The left shoulder of our exoskeleton is turned by a cylinder, and this crank passes its push to the shoulder shaft. Three a year; the right one will be its mirror image.

Measure z along the shaft from the ring that the crank seats on. The steel shaft ends in a hexagon, 34.05 mm over flats, up to z = 24. One of its corners lies 29° from the crank's line, on the rod's side. A washer, 46 mm across and 5 mm thick, screws to the shaft's end. The rod end's centre is 50 mm from the axis at z = 44. It has a 16 mm wide ball for a 12 mm pin and a head 32 mm across. A load cell 25 mm across follows on the rod, 50 mm from that centre. Seen from the washer with the crank pointing right, the rod always comes from below, at 27° to 164° to the crank's line, measured at the pin from the shaft's axis.

The cylinder pushes with 14.6 kN and pulls with 11.4 kN, and there must be no play. Weight counts.

The torque is 14.6 kN × 50 mm = 730 N·m and it reverses, so a key would work loose. I broach a hexagon of 34 mm and shrink the crank onto the shaft's 34.05 mm. Warming aluminium by 90 °C opens it about 0.07 mm, enough to slide on. The material is 7075-T6, milled, then anodised with the hexagon masked: a coat of 20 µm would narrow it by about 0.02 mm, which is all the room that warming leaves.

The hub is 30 mm thick with a 31 mm radius, which leaves 11 mm outside the hexagon's corners. A recess takes the washer flush.

The pin is a 12 mm shoulder bolt held on both sides of the ball. On one side only it would see 14.6 kN × 8 mm = 117 N·m, about 690 MPa. So the outer end is a fork, with an 8 mm ear beyond the ball and an M10 thread behind it. The fork's floor stands 6 mm proud of the hub, so the rod end clears the hub at steep angles, and the load cell does by 1.5 mm. Its web lies on the side away from the rod, 17.5 mm from the pin, clear of the 16 mm head radius.

The model, in OpenSCAD:

```openscad
// Left crank. A fork, so that its pin is held on both sides of the rod end.

$fn = 192;

RUN = 0.05;
PIN = 12;
THREAD = 10;
CRANK_BALL_W = 16;
CRANK = 50;
CRANK_LEAD = 59;
CRANK_T = 30;
CRANK_BOSS = 6;
CRANK_HEX = 34;
CRANK_HUB = 31;
CRANK_EAR = 8;
CRANK_PIN_L = 40;
FORK_THROAT = 17.5;
WASHER_D = 46;
WASHER_T = 5;
eps = 0.01;

seat = CRANK_T - WASHER_T - 0.5;
floor_z = CRANK_T + CRANK_BOSS - RUN;
top = CRANK_T + CRANK_BOSS + CRANK_BALL_W + CRANK_EAR;
fork = [[CRANK, 0, 14], [CRANK - 8, 27, 7], [24, 27, 7]];

// The outline that a belt takes round circles [u, v, radius].
module lobes(circles) {
    hull()
        for (c = circles)
            translate([c[0], c[1]]) circle(r = c[2]);
}

// A blind reamed hole, down from the origin, with its countersink and drill point.
module reamed(d, depth) {
    pilot = d - 0.2;
    drill_depth = depth + 1;
    rotate_extrude()
        polygon([
            [0, eps],
            [d / 2 + 0.3, eps],
            [d / 2 + 0.3, 0],
            [d / 2, -0.3],
            [d / 2, -depth],
            [pilot / 2, -depth],
            [pilot / 2, -drill_depth],
            [0, -drill_depth - 0.3 * pilot]
        ]);
}

module crank_hexagon() {
    rotate(30 - CRANK_LEAD) circle(r = CRANK_HEX / sqrt(3), $fn = 6);
}

difference() {
    union() {
        linear_extrude(CRANK_T) lobes(concat([[0, 0, CRANK_HUB]], fork));
        linear_extrude(top) lobes(fork);
    }

    // throat of the fork
    translate([0, -20, floor_z])
        cube([2 * CRANK, 20 + FORK_THROAT, CRANK_BALL_W + 2 * RUN]);

    // washer seat and hexagon
    translate([0, 0, seat])
        cylinder(d = WASHER_D + 1, h = CRANK_T - seat + eps);
    translate([0, 0, -eps])
        linear_extrude(seat + 2 * eps) crank_hexagon();

    // pin, and the thread below it
    translate([CRANK, 0, top]) reamed(PIN, CRANK_PIN_L + 1);
    translate([CRANK, 0, -eps])
        cylinder(d = THREAD, h = top - CRANK_PIN_L + eps);
}
```
